On each side of a lifted tiller, a lug joins the guard's cross tube to an arm that steadies the tiller. Datum: the lift pivot, with the tiller raised; distances are rearward and upward, in mm.

- Cross tube: 40 × 40, centred 367 behind and 95 above.
- The arm lies flat against the lug's outer face. It takes an M20 bolt at 239 behind, 45 above, in a slot along the arm, and has an M12 thread 140 nearer the pivot on the line to it. The arm mustn't turn on the lug.
- Welding leaves the distance along the arm up to 3 out, either way.
- In work the arm pushes 2.7 kN up or down at the pivot. A jam can reach 5 kN, which a central bearing shares.
- The carrier's wall ends 42 behind the pivot, and the lug must clear it through 40° of swing.
- The guard's 3 mm sheet comes down between cross tube and bolt. Its lower edge is 326 to 329 behind, 58 above; from there its rear face curves back to 337 behind at 131 above. The lug passes under it and mustn't touch it.
- 600 a year.

Two bolts 140 mm apart stop the arm from turning, so the lug needs a tongue that reaches forward to the M12 screw. It ends 77 mm behind the pivot and stays clear of the wall when the tiller swings down.

The plate is 15 mm S355, laser cut. It is weakest just below and in front of the cross tube, where at least 60 mm remain: 2.7 kN × 0.34 m over 9,000 mm³ gives about 100 MPa. If the arm took a whole 5 kN jam, it would be about 190, still well under S355's yield. How much the central bearing takes must be tested.

The daily work asks for that depth, because the push goes up and down. With the lower edge 30 mm higher, only 34 mm would remain, or 2,860 mm³: at ±320 MPa a 3 mm corner in the notch under the guard's sheet would soon crack, and a whole jam, at about 600, would bend the lug. The notch's corner therefore has a radius of 10 mm, which still clears the sheet's lower edge by about 2.5 mm.

The tube passes through a square opening with 0.15 mm all round and is welded there. The M20 hole is round, 20.5 mm. The M12 hole is a slot with 6 mm of travel along the arm, for the welding scatter.

CAD program (CadQuery, mm):

```python
"""Hitch lug. x points forward, y up and z through the plate; the lift pivot, the brief's datum, is at (-83, 385)."""

import math
import cadquery as cq

WELD_GAP = 0.15
EDGE_BREAK, SCREW_HOLE_MAX = 0.3, 26  # cut edges that a hand meets are brushed on both sides, but for round holes up to that size


def polar(centre, radius, angle):
    return (centre[0] + radius * math.cos(math.radians(angle)), centre[1] + radius * math.sin(math.radians(angle)))


def heading(start, end):
    return math.degrees(math.atan2(end[1] - start[1], end[0] - start[0]))


PIVOT_AT = (-83, 385)
GUARD_TUBE_AT, GUARD_TUBE = (-450, 480), (40, 5)
HITCH_AT = (-322, 430)
HITCH_SLOT = 6
HITCH_T, HITCH_LEAN = 15, heading(HITCH_AT, PIVOT_AT)
HITCH_SCREW_AT = polar(HITCH_AT, 140, HITCH_LEAN)  # a second screw, from inside, keeps each arm from turning on its lug

CLEARANCE = {3: 3.4, 4: 4.5, 5: 5.5, 6: 6.6, 8: 9, 10: 11, 12: 13.5, 14: 15.5, 16: 17.5, 20: 21}


def plate(corners, thickness):
    """A plate through the corners, rounded where a corner has a radius."""
    body = cq.Workplane("XY").polyline([corner[:2] for corner in corners]).close().extrude(thickness)
    for x, y, *radius in corners:
        if radius:
            body = body.edges(cq.selectors.NearestToPointSelector((x, y, thickness / 2))).fillet(radius[0])
    return body


def hitch_lug_blank():
    # its tongue reaches forward to the hitch screw, behind the lower arm; under the notch for the guard's sheet it stays 60 deep, as the arm's push reverses
    lug = plate([(-488, 410, 15), (-400, 362, 60), (-160, 380, 20), (-160, 426, 20), (-310, 462, 60), (-360, 462, 20), (-392, 439, 10), (-418, 439, 10), (-416, 474), (-422, 516, 8), (-488, 516, 12)], HITCH_T)
    tube_size = GUARD_TUBE[0] + 2 * WELD_GAP
    tube = (
        cq.Workplane("XY")
        .center(*GUARD_TUBE_AT)
        .rect(tube_size, tube_size)
        .extrude(HITCH_T)
        .edges("|Z")
        .fillet(2 * GUARD_TUBE[1])
    )
    hole = cq.Workplane("XY").center(*HITCH_AT).circle(20.5 / 2).extrude(HITCH_T)
    slot = (
        cq.Workplane("XY")
        .center(*HITCH_SCREW_AT)
        .slot2D(HITCH_SLOT + CLEARANCE[12], CLEARANCE[12], HITCH_LEAN)
        .extrude(HITCH_T)
    )
    return lug.cut(tube).cut(hole).cut(slot)


result = (
    hitch_lug_blank()
    .faces("|Z")
    .edges()
    .filter(lambda edge: not edge.IsClosed() or edge.Length() > math.pi * SCREW_HOLE_MAX)
    .chamfer(EDGE_BREAK)
)
```
